Design the face with which a robot's trolley meets its end buffers, one at each end of its travel.

- The trolley is an aluminium plate only 15 mm thick, and it meets the buffer edge-on. Each end edge has two M6 threads, 30 mm either side of the middle and 14 mm deep.
- Buffer: elastomer, 38 mm long with a stroke of up to 18 mm, 43 mm diameter at its widest when at rest, with an end face 31 mm across. Its axis meets the middle of the edge.
- Impact: 75 J at most, about 8 kN at the peak. Rare, but the buffer must not be cut.
- The screw heads, at most 11.4 mm across, must stay clear of the buffer.
- Indoor, dusty.

The yearly need is 120.

A 15 mm aluminium edge would dig into a buffer whose end is 31 mm across. A steel pad spreads the contact: 80 × 40 × 8 mm of S235, laser-cut, with the holes drilled and countersunk, and zinc plated.

The pad is 40 mm high, so it overhangs the plate by 12.5 mm above and below. If the 8 kN spread evenly over that height, each overhang would take 2.5 kN at 6 mm. Over the buffer's 43 mm width, 8 mm of steel then bears about 34 MPa.

The 80 mm length comes from the screws. They sit 30 mm off the middle, so raised heads of 11.4 mm would begin at 24.3 mm and miss the resting buffer's 21.5 mm radius by almost 3 mm. The two 6.6 mm holes leave 10 mm from hole centre to the pad's end.

That gap wouldn't last through an impact. The buffer loses up to 18 of its 38 mm and bulges, and 13% more width would bring it over raised heads. The holes are therefore countersunk at 90 degrees to 13.5 mm on the struck face, for M6 × 20 countersunk screws with 11.3 mm heads, which lie about 1 mm below it. The screws reach 13 mm into the 14 mm threads.

The bulging buffer is also wider than the pad is high, and can fold over the long edges. Left sharp by the laser, they might cut it, so the struck face's edges are rounded to 1 mm before plating.

The outline is symmetrical, so the same pad fits either end and either way up, with its countersunk face outward.

CAD program (build123d, mm):

```python
"""Striker pad."""

from build123d import *

def grid(xs, ys):
    return [(x, y) for x in xs for y in ys]


def pair(half, middle=0.0):
    return (middle - half, middle + half)


CLEAR = {3: 3.4, 4: 4.5, 5: 5.5, 6: 6.6, 8: 9, 10: 11, 12: 13.5, 16: 17.5}
STRIKER_W = 80
STRIKER_H = 40
STRIKER_T = 8
STRIKER_HOLES = grid(pair(30), (0,))
STRIKER_SINK_D = 13.5  # M6 countersunk heads lie below the struck face
STRIKER_EDGE_R = 1  # the buffer can fold over the struck face's edges


def holes(d, points):
    with Locations(*points):
        Circle(d / 2, mode=Mode.SUBTRACT)


length = STRIKER_W
width = STRIKER_H
t = STRIKER_T
d = CLEAR[6]
points = STRIKER_HOLES

with BuildPart() as plate:
    with BuildSketch():
        Rectangle(length, width)
        if points:
            holes(d, points)
    extrude(amount=t)
    chamfer(plate.edges().group_by(Axis.Z)[-1].filter_by(GeomType.CIRCLE), (STRIKER_SINK_D - d) / 2)  # 90 degree countersinks
    fillet(plate.edges().group_by(Axis.Z)[-1].filter_by(GeomType.LINE), STRIKER_EDGE_R)

result = plate.part
```
